An axle of a field rover swings about a vertical pivot that stands on the flat top of its spine, and this part is that pivot and the still half of its ±30° stop. Heights are from the spine's top: a 10 mm locating bore and four M3 threads at ±10.5 mm lie in or just under that face; two 6901 bearings (12 × 24 × 6) and their spacer fill 8.5 to 34 mm, kept by a 12 mm DIN 471 circlip; an angle sensor at 37.95 mm reads a 4 × 2 mm magnet across about 1.5 mm; the stop's other half, which turns with the axle from 5.5 to 8.5 mm up, has a 21 mm centre hole and lands at 26 to 31 mm radius, made for a 10 mm wide partner; and a cloth sleeve begins 22 mm out and rises 2.3 mm. Expect 28 Nm blows on the stop, 10 Nm of bending, sand and damp, and a need for eight a year.

This is a shaft with one arm, so I turn it from 303 stainless bar from both ends and mill the collar away to leave the arm. One piece avoids a joint that blows could loosen.

A 38 mm flange, 4 mm thick, takes four countersunk M3 screws, and a 9.96 mm spigot centres it. The 12 mm journal sees 10 Nm / 170 mm³ = 59 MPa. A 15 mm shoulder supports the lower bearing's inner ring, and the groove for the circlip ends at 35.1 mm. The top, at 36.5 mm, has a pocket for the magnet.

The lug is 10 mm wide and reaches 31 mm, because a long lever keeps the force down: 28 / 0.0285 = 980 N. Beyond the flange it is 3.8 mm thick and sees 980 × 9.5 / 63 = about 147 MPa. Its underside, at 4.2 mm, clears the sleeve by nearly 2 mm. Large fillets join it to the neck.

The model, in CadQuery:

```python
"""Yaw pin."""

import math
import cadquery as cq

LEAD_IN = 0.4
CLEAR = {2.5: 2.7, 3: 3.4, 4: 4.5, 5: 5.5}
SINK = 2.24  # ISO 10642 head, in diameters
JOURNAL = 12
SEAT_W = 6
SHOULDER = 15
CLIP_GROOVE, CLIP_W = 11.5, 1.1  # DIN 471, 12 mm
SPINE_Z = -44
OUTER = 38.1
SPINE_TOP = SPINE_Z + OUTER / 2
PIN_FLANGE_D, PIN_FLANGE_T, PIN_NECK_L, PIN_PILOT, PIN_PILOT_L, PIN_SCREW = 38, 4, 4.5, 10, 1.4, 10.5
YAW_SPACER_L = 13.5
YAW_STACK = 2 * SEAT_W + YAW_SPACER_L
POCKET_TOP = 26  # the yaw sensor sits in a closed pocket over the bearings, out of the sand
YAW_SENSOR_H = 13
SENSOR_GAP = 1.45
PIN_L = POCKET_TOP - YAW_SENSOR_H - SENSOR_GAP - SPINE_TOP
LUG_W = 10
LUG_TOP = 8
LUG_R = 31
LUG_FOOT = 4.2
MAGNET_D, MAGNET_T = 4, 2


def turned(points):
    """The solid that is revolved about z, from (radius, z) points."""
    return cq.Workplane("XZ").polyline(points).close().revolve(360, (0, 0), (0, 1))


def clip_groove(top):
    return [(CLIP_GROOVE / 2, top - CLIP_W), (JOURNAL, top - CLIP_W), (JOURNAL, top), (CLIP_GROOVE / 2, top)]


PIN_SEAT = PIN_FLANGE_T + PIN_NECK_L
PIN_GROOVE = PIN_SEAT + YAW_STACK + CLIP_W
PIN_STEM = [
    (JOURNAL / 2 - LEAD_IN, PIN_L),
    (JOURNAL / 2, PIN_L - LEAD_IN),
    (JOURNAL / 2, PIN_SEAT),
    (SHOULDER / 2, PIN_SEAT),
    (SHOULDER / 2, LUG_TOP),
    (LUG_R, LUG_TOP),
    (LUG_R, LUG_FOOT),
]
PIN_SPIGOT = [
    (PIN_FLANGE_D / 2, LUG_FOOT),
    (PIN_FLANGE_D / 2, 0),
    (PIN_PILOT / 2 - 0.02, 0),
    (PIN_PILOT / 2 - 0.02, LEAD_IN - PIN_PILOT_L),
    (PIN_PILOT / 2 - 0.02 - LEAD_IN, -PIN_PILOT_L),
]
MAGNET_POCKET = MAGNET_D + 0.1

# The neck runs into the lug's sides through fillets of the neck's own radius
FILLET_Y = LUG_W / 2 + SHOULDER / 2
FILLET_X = math.sqrt(SHOULDER**2 - FILLET_Y**2)

# All around the yaw pin's neck with its stop lug
lug_surround = (
    cq.Workplane("XY", origin=(0, 0, PIN_FLANGE_T))
    .circle(2 * LUG_R)
    .moveTo(LUG_R + 1, LUG_W / 2)
    .lineTo(FILLET_X, LUG_W / 2)
    .tangentArcPoint((FILLET_X / 2, FILLET_Y / 2), relative=False)
    .threePointArc((-SHOULDER / 2, 0), (FILLET_X / 2, -FILLET_Y / 2))
    .tangentArcPoint((FILLET_X, -LUG_W / 2), relative=False)
    .lineTo(LUG_R + 1, -LUG_W / 2)
    .close()
    .extrude(LUG_TOP - PIN_FLANGE_T)
)

pin = (
    turned([(0, PIN_L), *PIN_STEM, *PIN_SPIGOT, (0, -PIN_PILOT_L)])
    .cut(turned(clip_groove(PIN_GROOVE)))
    .cut(lug_surround)
)
pin = (
    pin.copyWorkplane(cq.Workplane("XY", origin=(0, 0, PIN_L)))
    .hole(MAGNET_POCKET, MAGNET_T)
    .copyWorkplane(cq.Workplane("XY", origin=(0, 0, PIN_FLANGE_T)))
    .rarray(2 * PIN_SCREW, 2 * PIN_SCREW, 2, 2)
    .cskHole(CLEAR[3], SINK * 3, 90)
)

result = pin
```
